Behind the cargo opening of a van, a plastic corner panel closes the body. It needs a firm upright backing, tied to the body's corner post.

Measured from the ground and forward from the rear axle:

- Panel: height 660 to 1,590 mm, front edge at x -308, held by elastic adhesive along that edge
- Steel corner post: x -350 to -320, with its outer face 30 mm inside the adhesive
- The backing may not pass the panel's front edge, where a 3 mm seam begins
- Wind load on the panel: about 60 N
- Damp behind the panel
- 3,000 a year, left and right together

What matters here is filling a 30 mm gap with something straight that takes both weld and adhesive. Square steel tube of 30 by 30 mm does it with no bending: one face meets the panel and the opposite face lies on the post.

The tube is 930 mm long, the full height of the panel, so the edge is held from end to end. Set flush with the panel's front edge, it offers a flat strip 24 mm wide, between its rounded corners, for the adhesive and overlaps the post by 18 mm for welding.

A wind load of 60 N is nothing to this section, so the wall is only 1.5 mm, still thick enough to weld without burning through. The ends are sawn square and there are no holes. It is powder coated with the body frame, which also gives the adhesive a clean surface.

CAD program (CadQuery, mm):

```python
"""Rear batten."""

import cadquery as cq

WAIST_Z = 660
EAVES_Z = 1590
POST = (30, 30, 1.5)


def box_tube(section, length):
    """A length of box section along z, about its middle, with parallel ends."""
    w, h, wall = section
    bore = (
        cq.Workplane("XY")
        .box(w - 2 * wall, h - 2 * wall, length)
        .edges("|Z")
        .fillet(wall)
    )
    return cq.Workplane("XY").box(w, h, length).edges("|Z").fillet(2 * wall).cut(bore)


REAR_BATTEN_Z = (WAIST_Z, EAVES_Z)

result = box_tube(POST, REAR_BATTEN_Z[1] - REAR_BATTEN_Z[0])
```
